A small hydraulic cylinder lifts a robot's arm from inside it. Design its barrel. Lengths are from the axis of the pin that anchors it.

- Anchor pin: 12 in diameter, square to the cylinder.
- Piston: 25 in diameter, 12 long, of which the 4 next to the pin are only 16 in diameter, travel 41.5, with a soft seal that must go in undamaged.
- End gland: M28 x 1 with 6 mm of thread, a 32 mm collar with an O-ring under it, and a nose that reaches 22 mm in and stops the piston.
- 80 bar on either side; up to 3.9 kN pushing and 3.3 kN pulling.
- Hose fittings are M5 and come from above: at the gland's end a straight one with a 9 mm hexagon on its face, at the anchor end an elbow with an 8 mm face. Both ends must let their air out when the arm is upside down.
- The space is 35 wide; the gland's face may lie at most 100 from the pin.
- Splashed with sewage; 40 a year.

Phosphor bronze resists sewage and runs well against a piston, so the barrel needs no liner. It is bored from bar and the 25 mm bore is ground. The straight bore runs from 18 to 72. With a 12 mm piston that gives 42 mm of travel.

The tube is 32 outside. The gland's thread needs more, so the mouth has a 38 mm collar, with flats 33 across to pass the 35 mm space. The thinnest wall is there: (33 - 28.4) / 2 = 2.3 mm, and 80 bar gives 8 x 28.4 / 4.6 = 49 MPa, far below yield.

The rod side's oil holes open into a 27 mm relief. A cone leads from it into the bore, so the piston seal never crosses a hole's edge.

Each end has an M5 port near the top, 20 degrees off it on the rod side and 32 at the anchor end, and another opposite for a bleed screw, which is near the top when the arm is turned over. The rod side lets its air out there. The anchor end's bleed hole opens into a 10 mm drilling, (25 - 10) / 2 = 7.5 mm below the top of the bore, and by that way alone about 0.4 cm³ of air would stay round the piston's narrow end. So a 3 mm hole in the bore's floor, parallel to the axis and 10.5 from it, runs 5 deep into the bleed hole, clear of the piston's 16 mm end. With the arm upside down its edge is 12.5 - (10.5 x cos 32° + 1.5) = 2.1 mm below the top of the bore, which leaves less than 0.1 cm³; with the arm turned 32 degrees, so that the screw is uppermost, it is 0.5 mm below and leaves about 0.01 cm³. That end is bled so. The hole is drilled from the mouth with a long drill, through a guide plug, before the bore is ground.

The 9.5 mm spot faces suit the elbow and the bleed screws. The straight fitting's hexagon is 9 / cos 30° = 10.4 across corners and couldn't seat in one, so its spot face is 12 mm. The collar's edge is 78.5 - 73 = 5.5 mm from that port: an 11 mm face would end just there and leave a feather edge, while the 12 mm one runs out over it, and the hexagon, whose corners reach 5.2 mm, still bears all round.
 The anchor end is milled to 28 wide, and the pin presses on it with 3,900 / (12 x 28) = 12 MPa.

CAD program (CadQuery, mm):

```python
"""Cylinder barrel. z runs along it from the anchor pin's axis, x points up and the pin lies along y."""

import math

import cadquery as cq

ANCHOR_D = 12
BORE = 25
BARREL_D = 32
BORE_FROM = 18
BORE_TO = 72
BARREL_L = 94
COLLAR_D = 38
COLLAR_FROM = 73
GLAND_THREAD = 28
SPOT_FACE = (9.5, 0.8)
FITTING_FACE = 12  # the straight fitting's spot face, as deep as the others
BLEED_WAY = (10.5, 3, 5)  # from the bore's floor into the cap side's bleed hole: distance from the axis, diameter and depth
OIL_PORTS = [(78.5, -20, COLLAR_D), (13, -32, BARREL_D)]  # along the barrel, turned from upright, and the diameter there
PORT_THREAD, PORT_PITCH = 5, 0.8
SIDES = (-1, 1)


def turned(*points):
    """Revolves an outline of (diameter, z) about z."""
    return cq.Workplane("XZ").polyline([(d / 2, z) for d, z in points]).close().revolve(360, (0, 0), (0, 1))


def spanner_flats(across, z0, z1):
    return (cq.Workplane("XY", origin=(0, 0, z0))
            .pushPoints([(0, s * (across / 2 + 5)) for s in SIDES])
            .rect(2 * across, 10).extrude(z1 - z0))


def drill(d, depth):
    return turned((0, 0), (d, 0), (d, -depth), (0, -depth - 0.182 * d))


def port(along, angle, radius):
    """A workplane that faces out of the barrel."""
    a = math.radians(angle)
    out = (math.cos(a), math.sin(a), 0)
    return cq.Workplane(cq.Plane(origin=(radius * out[0], radius * out[1], along), xDir=(0, 0, 1), normal=out))


mouth, relief = GLAND_THREAD + 0.4, GLAND_THREAD - 1

# M28 x 1 for the gland; the rod side's holes open in a relief, from which a cone leads the seal into the ground bore
barrel = turned(
    (0, -10), (BARREL_D - 6, -10), (BARREL_D, -7), (BARREL_D, COLLAR_FROM),
    (COLLAR_D - 0.8, COLLAR_FROM), (COLLAR_D, COLLAR_FROM + 0.4), (COLLAR_D, BARREL_L - 2), (COLLAR_D - 4, BARREL_L),
    (mouth + 0.8, BARREL_L), (mouth, BARREL_L - 0.4), (mouth, BARREL_L - 2.5),
    (GLAND_THREAD, BARREL_L - 2.5), (GLAND_THREAD, BARREL_L - 10.5), (relief, BARREL_L - 10.5),
    (relief, BORE_TO + 3.7), (BORE, BORE_TO), (BORE, BORE_FROM), (0, BORE_FROM),
)
barrel = barrel.cut(spanner_flats(28, -10, 8)).cut(spanner_flats(BARREL_D + 1, COLLAR_FROM, BARREL_L))

# the anchor pin's hole, with a lead on one side
barrel = barrel.copyWorkplane(cq.Workplane("ZX", origin=(0, 14, 0))).cskHole(ANCHOR_D, ANCHOR_D + 0.8, 90, depth=28)

# the ways down from the bore's floor
barrel = barrel.cut(drill(10, 7.5).translate((0, 0, BORE_FROM)))
barrel = barrel.cut(
    drill(*BLEED_WAY[1:])
    .translate((BLEED_WAY[0], 0, BORE_FROM))
    .rotate((0, 0, 0), (0, 0, 1), OIL_PORTS[1][1] + 180)
)

# the rod side: threads right through, for the hose fitting and, half round from it, the bleed screw
along, angle, d = OIL_PORTS[0]
face = d / 2 - SPOT_FACE[1]
barrel = (
    barrel
    .copyWorkplane(port(along, angle, face + 2))  # cut from above the collar; it runs out over the collar's edge
    .cboreHole(PORT_THREAD, FITTING_FACE, 2, depth=2 + 5.5)
    .copyWorkplane(port(along, angle + 180, d / 2))
    .cboreHole(PORT_THREAD, *SPOT_FACE, depth=SPOT_FACE[1] + 5.5)
)

# the cap side: blind threads, with their tap drill deeper
along, angle, d = OIL_PORTS[1]
spot_d, spot_depth = SPOT_FACE
core = PORT_THREAD - PORT_PITCH
thread_end, drill_end = -spot_depth - 6.5, -spot_depth - 11.5
tapped = turned(
    (0, 0), (spot_d, 0), (spot_d, -spot_depth), (PORT_THREAD, -spot_depth), (PORT_THREAD, thread_end),
    (core, thread_end), (core, drill_end), (0, drill_end - 0.182 * core),
)
for turn in (0, 180):
    barrel = barrel.cut(cq.Workplane(obj=tapped.val().moved(port(along, angle + turn, d / 2).plane.location)))

result = barrel
```
